- Job: insulate one side of one coil from its iron tooth and from the next coil, which always belongs to another phase. 200 V supply.
- Datum: motor axis, x outward along the middle of the tooth.
- Tooth: 6 mm wide, 64 mm long; winding room from x 19 (shoe) to x 33 (yoke), inside corners of 0.4 mm radius. Slots meet at 15° to the tooth.
- The coil's free side ends 0.5 mm short of the slot's middle at the shoe and 0.25 mm at the yoke. The neighbour does the same.
- Plastic end pieces carry the tooth's form on by 2.7 mm at each end.
- The coil is wound after this piece is in place, on a loose tooth; twelve teeth are then closed to a ring, and all is potted in epoxy. Winding up to 120 °C.
- 480,000 a year, 24 per motor.

The gap is narrowest at the yoke, where 0.25 mm remains between coil and slot middle. A 0.2 mm polyester film fits; 0.25 mm would leave nothing. The film is cut on a steel-rule die and folded hot, which suits a flat strip with four folds.

One strip covers shoe, tooth side and yoke, and ends in two flaps that stay open for winding. Afterwards the long flap from the yoke closes over the coil, and the short one from the shoe closes over it. They overlap by 2.35 mm. Two films lie over each other only near the shoe, where the gap is wider: 0.44 mm at the short flap's end, of which they leave 0.04 mm, against 0.05 mm left by one film at the yoke. With the neighbour's liner, at least two films part the phases everywhere in the slot.

The strip is 68 mm long, so it stands 2 mm proud of each end of the iron and overlaps the end pieces. No straight path is left from wire to iron at the corner.

CAD program (CadQuery, mm):

```python
"""Slot liner. It wraps one side of one coil. The flaps are closed over each other after winding, and part the phases."""

import math
import cadquery as cq

TEETH = 12
SHEET = 0.5
SHEETS = 128
STACK_L = SHEET * SHEETS
TOOTH_W = 6
SHOE_BACK = 19
SLOT_FLOOR = 33
SLOT_R = 0.4
LINER_T, LINER_PROUD, LINER_LAP = 0.2, 2, 3  # film; beyond each end of the stack; its short flap
COIL_GAPS = (0.5, 0.25)


def polar(radius, angle):
    return radius * math.cos(math.radians(angle)), radius * math.sin(math.radians(angle))


HALF_PITCH = 180 / TEETH


def outline(points):
    """A closed figure; a third number rounds that corner."""
    corners = [p[:2] for p in points]
    figure = cq.Sketch().polygon(corners + corners[:1])
    for x, y, radius in (p for p in points if len(p) == 3):
        figure = figure.reset().vertices(cq.selectors.NearestToPointSelector((x, y, 0))).fillet(radius)
    return figure.reset()


def slot_middle(x, gap=0):
    """The y at which a line runs that far short of the slot's middle."""
    c, s = polar(1, HALF_PITCH)
    return (x * s - gap) / c


def coil_side(x, films=0):
    """The y of the coil's free side, or of the face of so many films on it."""
    y0, y1 = (slot_middle(end, gap) for end, gap in zip((SHOE_BACK, SLOT_FLOOR), COIL_GAPS))
    slope = (y1 - y0) / (SLOT_FLOOR - SHOE_BACK)
    return y0 + slope * (x - SHOE_BACK) + films * LINER_T * math.hypot(1, slope)


LINER_L, LAP_PLAY = STACK_L + 2 * LINER_PROUD, 0.1


def liner_line(films):
    """The liner's inner (0) or outer (1) face: short flap, shoe, tooth, yoke, long flap."""
    shoe, yoke, flank = SHOE_BACK + (1 - films) * LINER_T, SLOT_FLOOR - (1 - films) * LINER_T, TOOTH_W / 2 + (1 - films) * LINER_T
    ends = SHOE_BACK + polar((1 - films) * LINER_T, HALF_PITCH)[1]  # cut square
    short, long, over = ends + LINER_LAP, ends + 2 * SLOT_R, films + 1 + LAP_PLAY
    folds = [(shoe, coil_side(shoe, over)), (shoe, flank), (yoke, flank), (yoke, coil_side(yoke, films))]
    return [(short, coil_side(short, over)), *[(x, y, SLOT_R - (1 - films) * LINER_T) for x, y in folds], (long, coil_side(long, films))]


liner = (
    cq.Workplane("XY", origin=(0, 0, -LINER_L / 2))
    .placeSketch(outline(liner_line(1) + liner_line(0)[::-1]))
    .extrude(LINER_L)
)

result = liner
```
